- A low barrier inside the open front of a welding table's pedestal. It keeps swept wire ends, dropped tools and boots away from the drive.
- Datum: centre of the pedestal's floor, on its upper face; y negative toward the front.
- Floor: steel, 464 mm wide between the side walls, front edge at y -235.
- Two M16 floor bolts at x ±192, y -203 need a socket from above, 35 mm across.
- The drive's bed begins at y -135; the gearbox's underside is 120 mm above the floor and reaches forward to y -149.
- Load: knocks only.
- Thirty a year.

A plain upright plate is enough: S235, laser-cut, 400 x 95 x 10 mm, welded along its foot. Ten millimetres takes a kick without a fold or a rib.

Its place follows from the bolts and the drive. The front face stands at y -165, 20 mm behind the sockets. The rear face at y -155 leaves about 20 mm to the bed. The fitter can therefore reach the floor bolts without removing anything.

At 95 mm it ends 25 mm below the gearbox, so the drive can still be seen and reached over it.

It reaches past the middle of both bolts and stops 32 mm short of each side wall, so it needs welding to the floor alone. A 25 mm hole goes through it above mid-height.

CAD program (FreeCAD, mm):

```python
"""Sill. Its origin is the middle of its foot, on the front face; from the centre of the pedestal's floor that is y -165."""

import FreeCAD as App
import Part
from FreeCAD import Vector

SILL_W = 400
SILL_H = 95
SILL_T = 10
SILL_HOLE = 25

block = Part.makeBox(SILL_W, SILL_T, SILL_H, Vector(-SILL_W / 2, 0, 0))
barrel = Part.makeCylinder(SILL_HOLE / 2, SILL_T, Vector(0, 0, SILL_H / 2 + 8), Vector(0, 1, 0))

result = block.cut(barrel)
Part.show(result)
```
